At each elbow of a vacuum robot one M5 cap screw, with a head 8.5 mm across and 5 mm high, has to clamp the inner ring of a 12 × 24 × 6 ball bearing against the parts above it, and this piece carries the screw's pull to that ring. The ring's face measures 12 to 15.8 mm across, the pivot pin inside it ends 0.3 mm short of that face, and the screw may pull with 4 kN. Piece and screw head turn together inside a fixed cup 20.5 mm across and 10 mm deep below the ring; 1,200 are needed a year.

The screw head is smaller than the bearing's bore, so something stiff must bridge from 8.5 mm out to the ring. A thick washer does it, parted from cold-drawn 303 bar and faced on both sides. The stainless needs no plating in vacuum.

The outside is 15 mm, which bears on the inner ring but stays inside its 15.8 mm edge and well clear of the fixed cup. After the chamfers about 1 mm of width touches the ring, and 4 kN over 43 mm² is 93 MPa.

At 3 mm thick the shear under the head is 4,000 / (π × 8.5 × 3) = 50 MPa, and 2 mm is still free between screw head and cup. Bending asks for more. From the middle of the head's seat, 7.2 mm across, to the middle of the ring's, 13.6 mm across, the lever is 3.2 mm, and the washer resists dishing with 4,000 × 3.2 / 2π = 2,040 N·mm. Spread through its whole section, 4.75 × 3² / 4 = 10.7 mm³, that is 191 MPa. Soft 303 yields at about 190 MPa and would dish, so the bar must be cold-drawn, with a proof stress of at least 400 MPa. The elastic peak at the hole's edge is about 490 MPa, so that edge may still yield a little when the screw is first tightened. The 5.5 mm hole passes the M5. Both faces are flat, because the pin stops short and leaves the whole pull to the ring.

CAD program (build123d, mm):

```python
"""Elbow cap."""

from build123d import *

CLEARANCE = {2.5: 2.9, 3: 3.4, 4: 4.5, 5: 5.5, 6: 6.6}
LEAD_IN = 0.4
ELBOW_COLLAR_D = 15
ELBOW_CAP_T = 3


def half_section(start, outside, inside=(), edge=LEAD_IN):
    """Half of a turned piece. outside and inside list (diameter, up to z) from start upward; outer corners are chamfered."""
    def side(steps):
        levels = [start, *(z for _, z in steps)]
        return [Vector(d / 2, z) for (d, _), low, high in zip(steps, levels, levels[1:]) for z in (low, high)]

    corners, points = side(outside) + side(inside or [(0, outside[-1][1])])[::-1], []
    for a, b, c in zip(corners[-1:] + corners, corners, corners[1:] + corners[:1]):
        if edge and b.X > 0 and (b - a).cross(c - b).Z > 0 and min((b - a).length, (c - b).length) > 2.4 * edge:
            points += [b + (a - b).normalized() * edge, b + (c - b).normalized() * edge]
        else:
            points.append(b)
    with BuildSketch(Plane.XZ) as section:
        Polygon(*points, align=None)
    return section.sketch


inside = CLEARANCE[5]
outside = ELBOW_COLLAR_D
length = ELBOW_CAP_T
stock = 0

with BuildPart() as tube:
    revolve(half_section(-stock, [(outside, length + stock)], [(inside, length + stock)], edge=0.2 + stock), Axis.Z)

result = tube.part
```
